We need the front panel of a 2U rack server, 3,000 a year. It lets in cooling air and gives ten drive carriers an edge to latch behind. Measure x from the middle, y back from the panel's front face and z up from the underside. The panel fits between steel side walls 434.6 mm apart, and two M4 screws come through each wall at y 14, z 32 and 68. The carriers pass through it side by side, filling x ±86.2 and z 5 to 81.5. Their latch lugs start at y 1.3 and reach up to z 83.2, and people will tug on them. Two 80 mm fans sit behind the panel at x ±157, z 43, and want at least 40% open area in front of them. A cable grommet with a 9 mm flange sits on the inside of the left wall at y 12, z 17. Nothing may stand higher than 88.9 mm.

The latches decide the sheet: their lugs start 1.3 mm back, so 0.91 mm steel leaves 0.4 mm of play, less the paint on its back. The opening is 173.4 mm wide and runs from z 4.5 to 82, so each lug has 1.2 mm of edge to hold on.

Only 6 mm of panel is left above the opening. A flange folded back 10 mm along the top turns that strip into an angle, so that it resists a tug on a latch.

Side flanges 24 mm deep lie against the walls and carry clinched M4 nuts. The left one has an 11 mm hole that clears the grommet.

Each grille is 25 by 17 square holes of 3.5 mm at 4.7 mm pitch: 55% open, about 52% once painted. The 1.2 mm webs are wider than the sheet is thick, so a turret punch can make them with a cluster tool. The panel is then folded and powder coated, with the nut seats and earth contacts masked.

CAD program (CadQuery, mm):

```python
"""Front panel."""

import cadquery as cq

T = 0.91
T_TUB = 1.21
CLINCH_M4 = 5.4
HALF = 218.5
HEIGHT = 88
INNER = HALF - T_TUB
EAR_LEG = 24
PANEL_LEAD = (12, 17)
GRILLE = [(x, 43.5, 25, 17) for x in (-152.5, 152.5)]  # middle, columns, rows
GRILLE_PITCH, GRILLE_HOLE = 4.7, 3.5
BAY_HALF, BAY_LOW, BAY_HIGH = 86.7, 4.5, 82
BRIDGE_FRONT = 10
EAR_NUTS = [(14, 32), (14, 68)]  # y, z on both side flanges

# Front wall with a side flange bent back at each end
panel = (
    cq.Workplane("XY", origin=(0, 0, 3))
    .polyline([
        (-INNER, EAR_LEG), (-INNER, 0), (INNER, 0), (INNER, EAR_LEG),
        (INNER - T, EAR_LEG), (INNER - T, T), (-INNER + T, T), (-INNER + T, EAR_LEG),
    ])
    .close()
    .extrude(HEIGHT - 2 * T - 3)
)
panel = panel.edges("|Z").filter(lambda e: abs(e.Center().y - T) < 0.01).fillet(T)
panel = panel.edges("|Z").filter(lambda e: abs(e.Center().y) < 0.01).fillet(2 * T)

# Front wall with a flange bent back along the top
bridge = (
    cq.Workplane("YZ")
    .polyline([
        (BRIDGE_FRONT, HEIGHT), (0, HEIGHT), (0, 0),
        (T, 0), (T, HEIGHT - T), (BRIDGE_FRONT, HEIGHT - T),
    ])
    .close()
    .extrude(INNER - 4, both=True)
)
bridge = bridge.edges(cq.selectors.NearestToPointSelector((0, T, HEIGHT - T))).fillet(T)
bridge = bridge.edges(cq.selectors.NearestToPointSelector((0, 0, HEIGHT))).fillet(2 * T)
panel = panel.union(bridge)

# Drive bay opening
bay = (
    cq.Workplane("XY", origin=(0, 0, BAY_LOW))
    .box(2 * BAY_HALF, T, BAY_HIGH - BAY_LOW, centered=(True, False, False))
)
panel = panel.cut(bay)

# Holes for the clinch nuts in both side flanges
nuts = cq.Workplane("YZ").pushPoints(EAR_NUTS).circle(CLINCH_M4 / 2).extrude(HALF, both=True)
panel = panel.cut(nuts)

lead = cq.Workplane("YZ", origin=(-HALF, 0, 0)).moveTo(*PANEL_LEAD).circle(11 / 2).extrude(5)  # clears the grommet
panel = panel.cut(lead)

# Grilles of square holes
for x, z, columns, rows in GRILLE:
    vents = (
        cq.Workplane("XZ", origin=(x, 0, z))
        .rarray(GRILLE_PITCH, GRILLE_PITCH, columns, rows)
        .rect(GRILLE_HOLE, GRILLE_HOLE)
        .extrude(-T)
    )
    panel = panel.cut(vents)

result = panel
```
